This lever locks a saw's turntable at set angles until a thumb presses it down at the front. From the table's axis (x right, y back, z above the bench, mm), it turns on a 6 mm pin along x at y −281, z 55. Its far end drops into 10°-flanked notches in the base, 8 mm wide at z 38, with floors at z 27.5, centred on x −24 and spanning y −186 to −165. An 8 mm spring at x −19, y −236 presses down from z 64 and is 14 mm long when fitted. Guides at x −30.58 and −10.22 flank it from y −199 to −175. The table arm's left wall, x −35 to −32, ends at z 45, and the base's rim rises to z 37.5 at radius 168. A shove on the table puts 260 N sideways on the notch. Sawdust is everywhere; 30,000 a year.

Play at the notch becomes an angle error, so the nose has the notch's 10° flanks and stops at z 29.6, 2.1 mm above the floor. It wedges on its flanks and wear only lets it sink. The body is 20.2 mm wide, which leaves 0.08 mm at each guide.

The nose sits 110 mm behind the pin and the thumb presses about 95 mm in front of it, so 4.4° of swing lifts the nose some 8.6 mm. A nose 1 mm longer would clear the rim behind it by only some 0.2 mm, which the pin's play and the casting's tolerance can use up, and then it would drag as the table turns. Ending at z 29.6, it passes about 1.2 mm over the rim and still has 6 mm of flank in the notch. The paddle runs out to x −52, under the arm's wall.

I mould it in glass-filled nylon, which needs no grease in dust. A 4 mm web and a top strip under 4 mm thick form an angle section, stiff downward yet even in wall. A 13 mm boss carries the pin across the full width. At the nose's root, 4 by 8 mm, 260 N acting 6 mm below, halfway up the flanks' contact, gives about 37 MPa.

CAD program (CadQuery, mm):

```python
"""Detent lever."""

from math import hypot, radians, tan
import cadquery as cq

NOSE_X = -24
NOSE_W = 8
NOSE_Z, FLANK = (29.6, 38), 10  # the detent's nose seats on its flanks, clear of the notch's floor, and lifts over the rim
LEVER_PIVOT = (-281, 55)
LEVER_X = (-30.5, -10.3)
LEVER_TOP = [(-169, 42), (-226, 50), (-246, 50), (-272, 56), (-300, 59), (-311, 49), (-354, 48), (-362, 33), (-390, 39)]
LEVER_UNDER = [(-390, 35.3), (-360, 28.8), (-351.8, 44.4), (-309.5, 45.4), (-298.8, 55.2), (-272.5, 52.3), (-245.5, 46.4), (-226.3, 46.4), (-169, 38.4)]
LEVER_WEB = [(-390, 31), (-357, 23), (-348, 36.5), (-306, 37.5), (-294, 45.5), (-255, 43), (-215, 37), (-169, 38)]
LEVER_FACE, THUMB_X = NOSE_X - NOSE_W / 2, -52


def pad(corners, start, end, draft=0.6):
    """A drafted prism along x through counterclockwise corners (y, z); it narrows from start to end."""
    inset = abs(end - start) * tan(radians(draft))
    normals = []
    for (y0, z0), (y1, z1) in zip(corners, corners[1:] + corners[:1]):
        length = hypot(y1 - y0, z1 - z0)
        normals.append(((z0 - z1) / length, (y1 - y0) / length))
    near = [(start, y, z) for y, z in corners]
    far = []
    for (y, z), (a, b), (c, d) in zip(corners, normals[-1:] + normals[:-1], normals):
        k = inset / (1 + a * c + b * d)
        far.append((end, y + k * (a + c), z + k * (b + d)))
    walls = [[near[i - 1], near[i], far[i], far[i - 1]] for i in range(len(corners))]
    faces = [
        cq.Face.makeFromWires(cq.Wire.makePolygon([cq.Vector(*p) for p in ring], close=True))
        for ring in [near, far, *walls]
    ]
    return cq.Workplane(obj=cq.Solid.makeSolid(cq.Shell.makeShell(faces)))


def post(at, d, start, end, draft):
    """A round boss, or a cored hole, along x that narrows from start to end."""
    length = abs(end - start)
    direction = cq.Vector(1 if end > start else -1, 0, 0)
    cone = cq.Solid.makeCone(d / 2, d / 2 - length * tan(radians(draft)), length, cq.Vector(start, *at), direction)
    return cq.Workplane(obj=cone)


def nose_half_width(z):
    return NOSE_W / 2 + (z - NOSE_Z[1]) * tan(radians(FLANK))


# lever: web, rib and thumb piece
lever = pad(LEVER_TOP + LEVER_WEB, LEVER_FACE, LEVER_X[0])
lever = lever.union(pad(LEVER_TOP + LEVER_WEB, LEVER_FACE, LEVER_FACE + 1.5))
lever = lever.union(pad(LEVER_TOP + LEVER_UNDER, LEVER_FACE, LEVER_X[1]))
thumb = pad(LEVER_TOP[-2:] + LEVER_UNDER[:2], LEVER_FACE, THUMB_X).faces("<X").edges().fillet(1)
lever = lever.union(thumb)

# nose, with its flanks
low, high = NOSE_Z[0] - 1, NOSE_Z[1] + 4
flanks = (
    cq.Workplane("XZ", origin=(0, -160, 0))
    .polyline([
        (NOSE_X - nose_half_width(low), low),
        (NOSE_X + nose_half_width(low), low),
        (NOSE_X + nose_half_width(high), high),
        (NOSE_X - nose_half_width(high), high),
    ])
    .close()
    .extrude(20)
)
nose = pad(
    [(-173.3, 40), (-173, NOSE_Z[0]), (-169.3, NOSE_Z[0]), (-169, 40)], LEVER_FACE, LEVER_FACE + NOSE_W
).intersect(flanks)
lever = lever.union(nose)

# pivot
for end in LEVER_X:
    lever = lever.union(post(LEVER_PIVOT, 13, LEVER_FACE, end, 0.6))
lever = lever.cut(post(LEVER_PIVOT, 6.45, LEVER_X[1], LEVER_X[0], 0.5))

result = lever
```
